This part is the air cylinder and pistol grip of a hand-held stud gun. Datum: the cylinder's mouth, on its axis, x rearwards.

- The piston has a 50 mm lip seal, 50.8 mm across when free. At rest its rear face is at x = 102.5; a nut 15 mm across and the rod's end stand 10 mm behind it.
- In the mouth: a 50.95 mm pilot, 4.5 mm long; a DIN 472 circlip for a 51 mm bore at x = 5; behind it a ring 50.8 mm across and 7 mm thick.
- The valve sleeve, 14.95 × 35.5 mm, starts at x = 77, 39.7 mm below the axis, and rises 15 degrees rearwards. Its first 4.5 mm stay outside. It takes supply 19 mm from its front, feeds the cylinder at 25 to 31 mm and exhausts behind its end. A 9 mm spring ends at 43 mm.
- G1/4 air port in the butt; M6 hanging eye at the rear.

Air is at 7.6 bar, and the circlip carries up to 9.8 kN. We build 1,000 a year.

A thousand a year repays a gravity die, so this is an A356 casting aged to T6, parted in its middle plane with 2 degrees of draft.

The barrel is 59.5 mm across. Around the 50 mm bore that leaves 4.75 mm, and 7.6 bar causes only 0.76 × 25 / 4.75 = 4 MPa. The circlip groove is 54 mm across, so its flank has 247 mm² and sees 40 MPa.

The mouth is counterbored to 51 mm, and a 30 degree lead-in ends it. The seal's free lip passes the groove untouched and is then gathered into the bore. A cored recess, 32.5 mm wide and 16.5 mm deep, clears the nut and leaves a floor for the piston to rest on.

The valve seat comes within 1.2 mm of the bore under the resting seal, so it is reamed for a bonded sleeve, not a press fit. Two 10 mm passages are drilled from the butt and stop short of the seat. Crescent ports 5 mm wide, cut from inside the seat, open into them.

The model, in build123d:

```python
"""Housing."""

from math import radians, tan
from build123d import *

EDGE, DRAFT, POINT, REAM = 0.5, 2, 140, 0.5  # edge break, casting draft, drill point, stock for reaming
MID_X = 44
MID_L = 76
HOUSING_X = MID_X + MID_L
BARREL_D, HOUSING_L, TAIL_X, TAIL_ANGLE, TAIL_R = 59.5, 123.5, 103.5, 35, 4
NECK_R = 4  # the grip blends into the barrel with one radius
BORE, BORE_L, RECESS_D, RECESS_L = 50, 102.5, 32.5, 16.5
COUNTERBORE, LEAD_ANGLE = 51, 30  # lets the seal's lip pass the groove untouched, and its step backs the retaining ring
CLIP_X, CLIP_T, CLIP_GROOVE_D, CLIP_GROOVE_W = 5, 2, 54, 2.15  # DIN 472 for a 51 bore; the load draws the clip onto the front flank
CRESCENT_D, CRESCENT_W, CRESCENT_DROP = 40, 3, 7  # the port from the valve into the cylinder
BADGE_X, BADGE_Y, BADGE_D = 84, 30.4, 24
INLET, RAKE, GRIP_WIDEST, BUTT_R = (123.5, -115.5), 20, 11, 2.5
GRIP_ROWS = [(-2, -11, 26, 29), (2, -14.5, 26.2, 29), (6, -16.3, 26.4, 29), (11, -14, 26.6, 28.5), (16, -12.6, 26.8, 28),
             (22, -13.2, 27, 28), (31, -14, 27.4, 28), (42, -14, 27.8, 28), (54, -13, 28.3, 27.5), (63, -11.5, 28.7, 27),
             (69, -10.5, 29, 26.5), (74, -11.6, 29.2, 26.5), (79, -16, 29.4, 27), (84, -22.5, 29.5, 28), (92, -27, 29.5, 31),
             (106, -30, 27, 42)]
FACET, FACET_Y = [(0, 3.5), (16, 3.5), (11, 25)], 14.8
PASSAGE_D, PASSAGE_POINT, SUPPLY_L, EXHAUST_X, EXHAUST_L = 10, 118, 75, 18.5, 73.5
INLET_D = 13.157
INLET_DRILL = 11.8
INLET_TAP_L = 12.5
INLET_DRILL_L = 15
INLET_SPOT_D = 19
SPOT_DEPTH = 0.5
EYE_SEAT, EYE_D, EYE_IN, EYE_SPOT_D = (113.2, 22), 6, 8.5, 13
EYE_TAP_L, EYE_DRILL_L, EYE_RIB_Z, EYE_RIB_D = 10, 11.6, 15, 11  # a rib keeps the hole blind
VALVE_AT, VALVE_ANGLE, VALVE_FACE = (77, -39.7), 15, 4.5
SLEEVE_SEAT = 15
SLEEVE_L = 35.5
VALVE_ROOM, VALVE_SPRING_SEAT = (13, 40.5), (9.5, 43)  # diameter, end
SUPPLY_PORT_X = 19
PORT_D, PORT_W, PORT_DROP = 12.5, 5, 4  # the housing's supply and exhaust ports are crescents
PORT_ENDS = (SUPPLY_PORT_X + PORT_W / 2, VALVE_ROOM[1])
RING_T = 7
RING_X = HOUSING_X + CLIP_X + CLIP_T
BUFFER_X = RING_X + RING_T
COUNTERBORE_L = BUFFER_X - HOUSING_X
ALONG, ACROSS = Rot(0, 90, 0), Rot(90, 0, 0)  # turn z along the gun, or across it
VALVE = Pos(VALVE_AT[0], 0, VALVE_AT[1]) * Rot(0, -VALVE_ANGLE, 0)
GRIP = Pos(INLET[0], 0, INLET[1]) * Rot(0, -RAKE, 0)
EYE = Pos(EYE_SEAT[0], 0, EYE_SEAT[1]) * Rot(0, TAIL_ANGLE, 0)
UP, DOWN = (Align.CENTER, Align.CENTER, Align.MIN), (Align.CENTER, Align.CENTER, Align.MAX)


def slope(angle):
    return tan(radians(angle))


def outline(*corners):
    """A sketch through corners (x, y); a third number rounds that corner."""
    with BuildSketch() as sketch:
        with BuildLine():
            Polyline([c[:2] for c in corners], close=True)
        make_face()
        for x, y, radius in (c for c in corners if len(c) == 3):
            fillet(sketch.vertices().sort_by_distance((x, y, 0))[0], radius)
    return sketch.sketch


def stepped(start, *steps):
    """Half section of a shaft or bore that runs from start in steps of (diameter, end)."""
    corners = [(start, 0)]
    for d, end in steps:
        corners += [(corners[-1][0], d / 2), (end, d / 2)]
    return outline(*corners, (steps[-1][1], 0))


def drilled(d, depth, angle=POINT):
    """Half section of a hole along x that ends in the drill's point."""
    return outline((0, 0), (0, d / 2), (depth, d / 2), (depth + d / 2 / slope(angle / 2), 0))


def funnel(x, d):
    """Half section of a lead-in that narrows from d at x."""
    return outline((x, 0), (x, d / 2), (x + d / 2 / slope(LEAD_ANGLE), 0))


def drafted_end(half=28):
    """All that lies beyond x = 0, leaning in by the draft on both sides of the parting plane."""
    with BuildPart() as p:
        extrude(outline((0, 0), (-40 * slope(DRAFT), -40), (30, -40), (30, 40), (-40 * slope(DRAFT), 40)), half, both=True)
    return p.part


def housing_body():
    """The outside of the housing: barrel and grip, with a round and a pointed pad on each side."""
    tail = BARREL_D / 2 - (HOUSING_L - TAIL_X) * slope(TAIL_ANGLE)
    with BuildPart() as finger_room:
        add(VALVE * Pos(VALVE_FACE, 0, 0) * Rot(0, 0, 180) * drafted_end())
        revolve(stepped(0, (BARREL_D, TAIL_X)), Axis.X, mode=Mode.SUBTRACT)
    with BuildPart() as p:
        for height, front, back, thickness in GRIP_ROWS:
            with BuildSketch(Plane(GRIP * Pos(GRIP_WIDEST, 0, height))):
                with BuildLine():
                    EllipticalCenterArc((0, 0), GRIP_WIDEST - front, thickness / 2, start_angle=90, arc_size=180)
                    EllipticalCenterArc((0, 0), back - GRIP_WIDEST, thickness / 2, start_angle=-90, arc_size=180)
                make_face()
        loft()
        add(GRIP * ALONG * drafted_end(), mode=Mode.SUBTRACT)
        fillet(p.edges(Select.NEW).filter_by(GeomType.LINE, reverse=True), BUTT_R)
        revolve(ACROSS * outline((0, 0), (0, BARREL_D / 2), (TAIL_X, BARREL_D / 2, 5), (HOUSING_L, tail, TAIL_R), (HOUSING_L, 0)), Axis.X)
        fillet(p.edges(Select.NEW), NECK_R)
        add([finger_room.part, Pos(HOUSING_L - 0.1, 0, 0) * drafted_end()], mode=Mode.SUBTRACT)
        with BuildPart():
            with BuildSketch(Plane.XZ.offset(BADGE_Y)):
                with Locations((BADGE_X, 0)):
                    Circle(BADGE_D / 2)
            extrude(amount=-4, taper=-5)
            with BuildSketch(Plane(GRIP * ACROSS).offset(FACET_Y)):
                Polygon(FACET, align=None)
            extrude(amount=-5, taper=-20)
            mirror(about=Plane.XZ)
    return p.part


def housing_recess():
    """The cored room for the lock nut behind the cylinder."""
    with BuildPart() as p:
        revolve(outline((BORE_L - 3, 0), (BORE_L - 3, RECESS_D / 2), (BORE_L + RECESS_L, RECESS_D / 2 - 1), (BORE_L + RECESS_L, 0)), Axis.X)
        with Locations(EYE * Pos(0, 0, -EYE_IN)):
            Box(40, 40, 10, align=UP, mode=Mode.SUBTRACT)
        with Locations(Pos(BORE_L - 3, 0, EYE_RIB_Z) * ALONG):
            Cone(EYE_RIB_D / 2, EYE_RIB_D / 2 + 1, RECESS_L + 4, align=UP, mode=Mode.SUBTRACT)
        fillet(p.edges().filter_by_position(Axis.X, BORE_L - 2, HOUSING_L), 1.5)
    return p.part


with BuildPart() as p:
    add(housing_body())
    with BuildSketch():
        add(stepped(0, (COUNTERBORE, CLIP_X), (CLIP_GROOVE_D, CLIP_X + CLIP_GROOVE_W), (COUNTERBORE, COUNTERBORE_L), (BORE, BORE_L)))
        add([funnel(0, COUNTERBORE + 2 * EDGE), funnel(COUNTERBORE_L, COUNTERBORE)])
    revolve(axis=Axis.X, mode=Mode.SUBTRACT)
    add(housing_recess(), mode=Mode.SUBTRACT)
    with Locations(Pos(BORE_L, 0, -CRESCENT_DROP) * ALONG):
        Cylinder(CRESCENT_D / 2, CRESCENT_W, align=DOWN, mode=Mode.SUBTRACT)
    with BuildSketch(*[Plane(VALVE * Pos(x, 0, -PORT_DROP / 2) * ALONG) for x in PORT_ENDS]):
        SlotCenterToCenter(PORT_DROP, PORT_D)
    extrude(amount=-PORT_W, mode=Mode.SUBTRACT)
    rising = [GRIP * Pos(x, 0, 0) * Rot(0, -90, 0) for x in (0, EXHAUST_X)]
    holes = [(VALVE, stepped(0, (SLEEVE_SEAT, SLEEVE_L - REAM), (SLEEVE_SEAT - REAM, SLEEVE_L), VALVE_ROOM, VALVE_SPRING_SEAT)),
             (rising[0], stepped(-1, (INLET_SPOT_D, SPOT_DEPTH), (INLET_D, INLET_TAP_L))),
             (rising[0], drilled(INLET_DRILL, INLET_DRILL_L)),
             (rising[0], drilled(PASSAGE_D, SUPPLY_L, PASSAGE_POINT)),
             (rising[1], Pos(-1, 0) * drilled(PASSAGE_D, EXHAUST_L + 1, PASSAGE_POINT)),
             (EYE * ALONG, stepped(-3, (EYE_SPOT_D, 0), (EYE_D, EYE_TAP_L))), (EYE * ALONG, drilled(EYE_D - 1, EYE_DRILL_L))]
    for place, section in holes:
        revolve(place * section, place.x_axis, mode=Mode.SUBTRACT)

result = p.part
```
